- Toothed strip inside a dispenser's PP grip sleeve; it fixes the dose slider in 0.2 ml steps.
- Datum: the sleeve's axis and the middle of its slot.
- Sleeve: bore radius 17.0 mm, 43 mm below the middle, widening by 0.55°; slot 79 x 5.6 mm; outside radius 20.25 mm.
- Slider: five 45° teeth, 1.4 mm pitch, 0.7 mm high, 11.6 mm wide, drawn outward until their tips stand 15 mm from the axis. A 5.4 mm wide neck passes the slot.
- The slider moves 31.5 mm each way. A pointer key, 10 mm long in the slot, must be stopped 0.2 mm beyond that.
- Spring tips slide at 14.3 mm radius, 6.0 to 7.7 mm either side of the middle, and reach 10.8 mm beyond the slider's centre.
- A fixed ring, 27.4 mm across, passes inside.
- The slider pulls with up to 100 N. 3,000 a year.

The strip has to become one with a PP sleeve, so it is PP too and can be welded in. A two-plate mould forms the teeth in its core, along the pull.

It has 61 teeth at 1.4 mm and is 85.4 mm long. The spring reaches 31.7 + 10.8 = 42.5 mm from the middle, and the strip ends at 42.7 mm. The back is part of a cone that matches the sleeve's drafted bore.

A window, 73.4 x 5.7 mm, lets the slider's neck through. It leaves 5.9 mm of tooth width in contact, so 100 N on five flanks is 100 / (5 x 0.7 x 5.9) = 4.8 MPa.

Beside the teeth are smooth lanes for the spring, level with the crests at 14.3 mm, which clears the fixed ring by 0.6 mm. A lug at each end enters the sleeve's slot. The lugs locate the strip for welding, and their inner ends stop the pointer's key.

CAD program (build123d, mm):

```python
"""Track. Lies along x with its teeth down and the sleeve's upper end toward +x; z = 0 is the sleeve's axis, x = 0 the middle of its slot."""

from math import radians, tan
from build123d import *

PLAY = 0.3
TAPER = 0.55  # degrees of draft on deep walls
DRAFT = tan(radians(TAPER))
PER_ML = 7
MOST_ML = 10
STEP_ML = 0.2
SLEEVE_D = 40.5
SLEEVE_BORE = 34
SLEEVE_Z = 286.5
SLEEVE_BASE = 2.5
SLOT_L = 79
SLOT_W = 5.6
SLOT_Z = 332
TRACK_R, TRACK_W, TEETH_W, TOOTH_H, KEY_L, OVERRUN = 15, 15.4, 12, 0.7, 10, 0.2
TOOTH = PER_ML * STEP_ML
TRAVEL = PER_ML * (MOST_ML - 1)
LANE_Y = (TRACK_W + TEETH_W) / 4
BASE = (Align.CENTER, Align.CENTER, Align.MIN)
CUT = Mode.SUBTRACT


def prism(outline, plane, amount, mode=Mode.ADD, both=False, taper=0):
    """Extrudes a polygon along the plane's normal."""
    with BuildSketch(plane) as section:
        Polygon(*outline, align=None)
    return extrude(section.sketch, amount, dir=plane.z_dir, both=both, taper=taper, mode=mode)


def rack(count, root, crest):
    """The zigzag of an odd number of teeth, with a crest in the middle."""
    return [((k - count) * TOOTH / 2, crest if k % 2 else root) for k in range(2 * count + 1)]


def sleeve_bore(z):
    return SLEEVE_BORE / 2 + DRAFT * (z - SLEEVE_Z - SLEEVE_BASE)


count = 2 * int((SLOT_Z - SLEEVE_Z - SLEEVE_BASE) / TOOTH) + 1
half = count * TOOTH / 2
with BuildPart() as piece:  # welded in, as the sleeve's core could not draw off the teeth
    prism([*rack(count, TRACK_R, TRACK_R - TOOTH_H), (half, SLEEVE_D), (-half, SLEEVE_D)], Plane.XZ, TEETH_W / 2, both=True)
    with Locations((0, 0, TRACK_R - TOOTH_H)), GridLocations(0, 2 * LANE_Y, 1, 2):  # smooth lanes for the leaf
        Box(2 * half, (TRACK_W - TEETH_W) / 2, TRACK_R, align=BASE)
    Cone(sleeve_bore(SLOT_Z - half), sleeve_bore(SLOT_Z + half), 2 * half, rotation=(0, 90, 0), mode=Mode.INTERSECT)
    with BuildSketch(Plane.XY.offset(TRACK_R + 1)):  # a lug in each end of the sleeve's slot
        SlotOverall(SLOT_L - PLAY, SLOT_W - 0.2)
    extrude(amount=3.3)
    Box(TRAVEL + KEY_L + 2 * OVERRUN, SLOT_W + 0.1, SLEEVE_D, align=BASE, mode=CUT)

result = piece.part
```
